- Job: the upper plate of a two-deck robot. It joins four pillars below to a rigid wooden plant holder above, and carries three light sensors.
- Datum: plate centre; angles anticlockwise from the axle, seen from above.
- Pillars: M3 screws on radius 65 mm at 49, 66, 114 and 220°.
- Wooden holder: 144 mm across and 21 mm thick, lying flat on the plate; its well narrows to 80 mm over a 3 mm floor, where the plant's 76 mm cup stands; pockets in its underside, 7 mm across and 3 mm deep, take up the heads of the pillar and sensor screws; three 2.9 mm tapping screws from below on radius 61 mm at 90, 205 and 335°.
- Sensor boards underneath: two M3 screws each, at radii 46.5 and 56.5 mm, at 25, 135 and 245°.
- Load: 3.5 N from the plant, and 100 N when a hand leans on the holder's centre.
- Indoor use.
- 5 a year.

Everything that meets this plate does so on a flat face, and the 2.4 mm high screw heads on top stand in the holder's pockets. That makes it a single laser-cut disc of clear acrylic with no second operation.

It is 3 mm thick. The wooden holder's 21 mm rim lies on it and is much stiffer, and the cup's foot sets a leaning hand's load down close to that rim, so the wood carries most of it across to the pillars. The acrylic bends mainly beside the rear pillars, where one is pulled, since the holder's centre lies 5 mm outside the pillars' polygon.

At 140 mm diameter the disc stays just inside the holder's edge and keeps 3.3 mm of material outside the pillar holes. All thirteen screw holes are 3.4 mm, which gives an M3 screw enough play for four pillars to line up and lets the tapping screws pass freely into the wood.

The plate also has a 20 mm eye in the middle, ten slots of 24 × 3.4 mm in two columns, and seven short slots near the rim.

The model, in build123d:

```python
"""Upper deck."""

import math
from build123d import *

SHEET = 3
DECK_D = 140
M3_HOLE = 3.4
PILLAR_R = 65
PILLAR_ANGLES = (49, 66, 114, 220)  # none from 220 degrees on round to 49, which leaves the battery cells on the deck below easy to reach
DECK_EYE_D, SLOT_W, SLOT_L, SLOT_X, SLOT_YS = 20, 3.4, 24, 26, (-24, -12, 0, 12, 24)  # upper deck
RIM_SLOT_L, RIM_SLOT_R, RIM_SLOT_ANGLES = 9, 64, (20, 105, 160, 185, 260, 280, 305)
WOOD_SCREW_R = 61
WOOD_SCREW_ANGLES = (90, 205, 335)
SENSOR_R = 52
SENSOR_ANGLES = (25, 135, 245)
SENSOR_HOLES = [(-5.5, 0), (4.5, 0)]


def polar(radius, angle):
    return radius * math.cos(math.radians(angle)), radius * math.sin(math.radians(angle))


PILLARS = [polar(PILLAR_R, a) for a in PILLAR_ANGLES]
WOOD_SCREWS = [polar(WOOD_SCREW_R, a) for a in WOOD_SCREW_ANGLES]
SENSORS = [polar(SENSOR_R + x, a) for a in SENSOR_ANGLES for x, _ in SENSOR_HOLES]

with BuildPart() as deck:
    with BuildSketch():
        Circle(DECK_D / 2)
        Circle(DECK_EYE_D / 2, mode=Mode.SUBTRACT)
        with Locations([(way * SLOT_X, y) for way in (1, -1) for y in SLOT_YS]):
            SlotOverall(SLOT_L, SLOT_W, mode=Mode.SUBTRACT)
        for angle in RIM_SLOT_ANGLES:
            with Locations(polar(RIM_SLOT_R, angle)):
                SlotOverall(RIM_SLOT_L, SLOT_W, rotation=angle + 90, mode=Mode.SUBTRACT)
        with Locations(PILLARS + WOOD_SCREWS + SENSORS):
            Circle(M3_HOLE / 2, mode=Mode.SUBTRACT)
    extrude(amount=SHEET)

result = deck.part
```
